A drone's liquid tank is lowered between two frame tubes and weighed there, so this part must steer a corner of it into place without gripping it. It is held on a tube's flat side by one M4 screw; measured from the screw's centre, the tank's corner face stands at 45° to the tube and passes 14 mm out from it, and the same part has to serve all four corners, turned to suit. The tubes slope 10° along their length, while the tank stands upright. A full tank can push it with about 110 N along the tube, it gets wet with pesticide, and 120,000 are needed a year.

The tank must be free to settle, so the guide's sloping face passes 13 mm out from the tube at the screw. That leaves 0.7 mm of play, measured square to the tank's face.

Two ribs form that face. They are 3.5 mm thick, rise from a 3 mm base and are cut off at 45°, up to 27 mm high. They stand within 10° of the line of the push, which is why they can be thin: 110 N at their tips gives about 4 MPa at the foot, and the 19 N of it that acts across the ribs adds nearly 5 MPa, so it stays under 9 MPa in all. A solid wedge would sink and warp in moulding. The 20 mm between the ribs leaves room for the screw's head and the driver.

The part is symmetrical about its middle and has one round screw hole, so one tool makes all four corners and each guide is turned until its ribs lie along the tank: level, and so 10° off the line of the tube. In line with the tube, one rib would foul the tank. PA6-GF30 is stiff enough and doesn't corrode.

The model, in build123d:

```python
"""Tank guide."""

from functools import cache
from math import radians, tan
from build123d import *

CUT = Mode.SUBTRACT
BOTH = (1, -1)
DRAFT = 1


def lean(height, angle=DRAFT):
    return height * tan(radians(angle))


def outline(points, radius=0):
    area = sum(a[0] * b[1] - a[1] * b[0] for a, b in zip(points, [*points[1:], points[0]]))
    with BuildSketch(mode=Mode.PRIVATE) as sketch:
        Polygon(*(points if area > 0 else points[::-1]), align=None)
        if radius:
            fillet(sketch.vertices(), radius)
    return sketch.sketch


def panel(x0, x1, y0, y1, radius=0):
    return outline([(x0, y0), (x1, y0), (x1, y1), (x0, y1)], radius)


def pad(sketch, z0, z1, draft=DRAFT, on=Plane.XY, mode=Mode.ADD, edge=0):
    """Extrudes a sketch from z0 to z1 above a plane; it narrows by the draft on its way, and ends in an edge of that radius."""
    solid = extrude(sketch, abs(z1 - z0), taper=draft, mode=Mode.PRIVATE)
    if edge:
        solid = solid.fillet(edge, solid.faces().sort_by(Axis.Z)[-1].edges())
    add(on.location * Pos(0, 0, z0) * (solid if z1 > z0 else solid.mirror(Plane.XY)), mode=mode)


def pegs(spots, d, z0, z1, draft=DRAFT, on=Plane.XY, mode=Mode.ADD, edge=0):
    """Round bosses or cored holes, d across at z0, with an edge of that radius at z1."""
    high, solids = abs(z1 - z0), []
    for x, y in spots:
        foot = Plane((x, y, z0), x_dir=(1, 0, 0), z_dir=(0, 0, z1 - z0))
        peg = Solid.make_cone(d / 2, d / 2 - lean(high, draft), high, foot) if draft else Solid.make_cylinder(d / 2, high, foot)
        solids.append(on.location * (peg.fillet(edge, peg.edges().sort_by(Axis(foot.origin, foot.z_dir))[-1:]) if edge else peg))
    add(solids, mode=mode)


@cache
def make_tank_guide():
    """Two ribs that guide a corner of the tank, 0.7 mm clear of it"""
    with BuildPart() as guide:
        pad(panel(-10, 16, -16, 16, 3), 0, 3, 3)
        for side in BOTH:
            pad(panel(-9, 15, side * 10, side * 13.5), 3, 27)
        pad(outline([(-13, 0), (17, 30), (-13, 30)]), -20, 20, 0, Plane.XZ, CUT)
        pegs([(0, 0)], 4.7, 3, 0, mode=CUT)
    return guide.part


result = make_tank_guide()
```
